Equipment boxes hang outside the square frame of a glass lifter, each on two of these supports, and 2,400 are needed a year. The two stand 130 mm apart, centre to centre, and the widest box reaches 133 mm to each side of their middle. From the outer side of the frame's 50 mm square tube, the box's floor runs outward level with the tube's glass-side face and is held to each support by M6 screws at 20 and 105 mm, put in from inside the box, where nobody can reach the far side with a spanner. The support is welded to the tube; a pane lies 36 mm behind it, and someone may lean on the box with 300 N as far as 160 mm out.

A flat strip does the whole job, because the box's floor and the tube's face are in one plane. It is high-strength steel S700MC, 30 × 6 mm and 154 mm long, cut by laser and welded on without a bend.

It laps 36 mm onto the tube for weld along both edges and reaches 118 mm out, past the second screw. The holes are tapped M6 in the 6 mm thickness, so the screws need no nuts.

Leaning sets the section. With the load midway between the supports, half of 300 N at 160 mm is 24 N m at the tube, or 133 MPa in the full strip. At the first hole 21 N m acts on 24 mm of width and gives about 146 MPa. Both are well under the 355 at which common structural steel, S355, yields.

At the end of the widest box, though, S355 is too weak. The load is then 68 mm beyond the nearer support, which takes 300 × 198 / 130 = 457 N if the sheet-metal box twists freely. That is 64 N m at the first hole and 444 MPa, a quarter over that yield, so a strip of S355 could stay bent. S700MC yields at 700 MPa, 1.6 times the stress. Welding softens it a little at the tube, but there the stress is lower, 406 MPa. Eight millimetres of S355 would be strong enough too, at 250 MPa, but two vacuum tubes cross behind the supports, only 7 mm from the plane of the box's floor.

Six millimetres leaves 1 mm to the tubes and 30 mm to the glass.

CAD program (OpenSCAD, mm):

```openscad
// Box bracket.

$fn = 96;

bracket_w = 30;
bracket_t = 6;  // in S700MC: S355 could stay bent after a lean on the box's end
bracket_lap = 36;
bracket_reach = 118;
bracket_holes = [20, 105];
bracket_corner_r = 4;
bracket_hole_d = 6;

module bracket() {
    linear_extrude(bracket_t)
        difference() {
            translate([-bracket_w / 2, -bracket_lap])
                offset(r = bracket_corner_r)
                    offset(delta = -bracket_corner_r)
                        square([bracket_w, bracket_reach + bracket_lap]);
            for (y = bracket_holes)
                translate([0, y])
                    circle(d = bracket_hole_d);
        }
}

bracket();
```
